The tension nut on a pair of hair shears must stay where the user sets it and move in clear steps. Design the plate under it that does this.

Datum is the floor of the recess, which is 8.3 mm across. A disc spring, 8 mm outside and 4.2 mm inside, stands on the floor, 0.35 mm high at the usual setting. It pushes your plate up against the nut with 27 N, or 39 N when flat. The screw through the middle is 4 mm across with two flats 3.5 mm apart; the flats end 0.66 mm above the floor. The nut's underside has 16 conical dimples on a 2.8 mm radius, 0.94 mm wide and 0.17 mm deep, with 20 degree flanks. Turning the nut puts about 60 N mm on the plate, which must not turn but must slide down to let each step pass. It is oiled. Yearly need: 5,000.

Between the spring at 0.35 mm and the end of the flats at 0.66 mm there is room for 0.3 mm of metal, so the plate is stamped from 0.3 mm 301 spring strip. A die pierces, embosses and blanks it.

The hole is 4.1 mm across with flats 3.6 mm apart. That 0.1 mm of play lets the plate slide on the screw while the flats stop it turning.

Two opposite pips, 0.08 mm high and 0.5 mm across the top, enter the dimples. They stand beside the hole's flats, where 0.67 mm of strip is left between hole and pip. Beside the round part of the hole only 0.42 mm would be left, less than one and a half thicknesses, which is thin for a pierced and embossed web.

The outside is 7.8 mm, 0.25 mm clear of the recess all round.

The model, in CadQuery:

```python
"""Click plate. z = 0 is its underside, 0.35 mm above the recess floor at the usual setting; +z is toward the nut."""

import cadquery as cq

KEY_D = 4.0
KEY_FLATS = 3.5
CLICK_D, CLICK_T, CLICK_PLAY = 7.8, 0.3, 0.1
PIP_AT, PIP_D, PIP_H = 2.8, 0.5, 0.08
STANDING = (True, True, False)

key = (
    cq.Workplane("XY")
    .circle((KEY_D + CLICK_PLAY) / 2)
    .extrude(CLICK_T)
    .intersect(
        cq.Workplane("XY").box(CLICK_D, KEY_FLATS + CLICK_PLAY, CLICK_T, centered=STANDING)
    )
)

pip = cq.Solid.makeCone(PIP_D / 2 + PIP_H, PIP_D / 2, PIP_H)
pips = (
    cq.Workplane("XY")
    .pushPoints([(0, PIP_AT), (0, -PIP_AT)])
    .eachpoint(lambda loc: pip.moved(loc), True)
)

plate = (
    cq.Workplane("XY")
    .circle(CLICK_D / 2)
    .extrude(CLICK_T)
    .cut(key)
    .union(pips.translate((0, 0, CLICK_T)))
    .cut(pips)
)

result = plate
```
